- Buoyancy block for a pool robot: each must lift at least 0.17 kg in water, down to 2 m.
- One shape has to serve four places, left and right, beside the filter and under the rear deck.
- It hangs from the cover above. Datum: midway between two pegs on the cover's underside; x along the robot, mm.
- Pegs: at x ±15, 20.5 long, 7 across at the tip and 7.4 at the root.
- In two of the places a pair of beams crosses the block: each 1.6 thick, 11.2 apart, centred 37 from the datum toward the rear, reaching 17.5 down.
- Beside the filter, the inner face of the cover's side wall starts 18 outboard of the datum and slopes down and outward, at 39° to the cover's underside.
- Room: 135 long, 39 wide, 53 high.
- Chlorinated water; no load but its own lift.
- 80,000 a year.

Closed-cell foam at about 50 kg/m³ gives the lift without a sealed shell that could leak. The block is 126 to 128 mm long, 33 to 35 wide and 52.5 high, and about 205 cm³ remain after its cuts. Less its own 10 g, it lifts about 0.19 kg.

Beams cross only toward the rear, but a left block turned round becomes a right one. So I cut a slot at both ends, 14.8 wide and 18 deep, which clears the pair by 1 mm a side. The second slot costs about 9 g of lift and saves a second mould.

Two holes, 6.4 mm at the bottom, grip the larger pegs, so it needs neither glue nor screws. One upper edge is bevelled. The block is foamed in a shut mould, with 1° of draft on its sides and all cuts from the top.

The part in CadQuery (millimetres):

```python
"""Float, as it lies on the left. The brief's datum is at (0, 133, 36.5) here; x runs forward, y outboard, z up."""

import math
import cadquery as cq

WALL = 2.5
DRAFT = 0.6
SIDES = (1, -1)  # left, right


def lean(length, angle=DRAFT):
    return abs(length) * math.tan(math.radians(angle))


DECK_H = 21.5
LEDGE_H = 39
FRAME_SCREWS = [(-106, 68), (-95, 113), (-44, 117)]  # only the last x is used here: the pair of beams is centred on it
BEAM_T = 1.6
BEAM_PITCH = 11.2
FLOAT_U, FLOAT_Y, FLOAT_H, FLOAT_PEGS = (-70, 56), (115, 150), (-16, LEDGE_H - WALL), ((-22, 133), (8, 133))


def pin(at, d, start, end, angle=DRAFT):
    """A round boss or core pin along z: d across at its tip (end), thicker by its draft at its root (start)."""
    return cq.Solid.makeCone(
        d / 2 + lean(end - start, angle),
        d / 2,
        abs(end - start),
        cq.Vector(*at, start),
        cq.Vector(0, 0, end - start),
    )


(u0, u1), (y0, y1), (low, high) = FLOAT_U, FLOAT_Y, FLOAT_H
long, middle = u1 - u0, (u0 + u1) / 2

grow = lean(high - low, 1)
outline = (
    cq.Sketch()
    .rect(long + 2 * grow, y1 - y0 - 2 + 2 * grow)
    .vertices()
    .fillet(4 + grow)
)
block = (
    cq.Workplane("XY", origin=(0, (y0 + y1) / 2, low))
    .placeSketch(outline)
    .extrude(high - low, taper=1)
)

# the slope of the cover's side
slope = (
    cq.Workplane("YZ")
    .polyline([(y1 - 5, high + 1), (y1 + 2, high - 4.6), (y1 + 2, high + 1)])
    .close()
    .extrude(long, both=True)
)
block = block.cut(slope)

for u, y in FLOAT_PEGS:
    block = block.cut(cq.Workplane(obj=pin((u - middle, y), 6.4, high, 14)))

for side in SIDES:  # room for the cover's beams, whichever way round it lies
    u, half = side * (FRAME_SCREWS[2][0] - middle), (BEAM_PITCH + BEAM_T) / 2 + 1
    floor = DECK_H - WALL - 0.5
    top = half + lean(high - floor)
    room = (
        cq.Workplane("XZ", origin=(0, (y0 + y1) / 2, 0))
        .polyline([(u - half, floor), (u + half, floor), (u + top, high), (u - top, high)])
        .close()
        .extrude(y1 - y0, both=True)
    )
    block = block.cut(room)

result = block
```
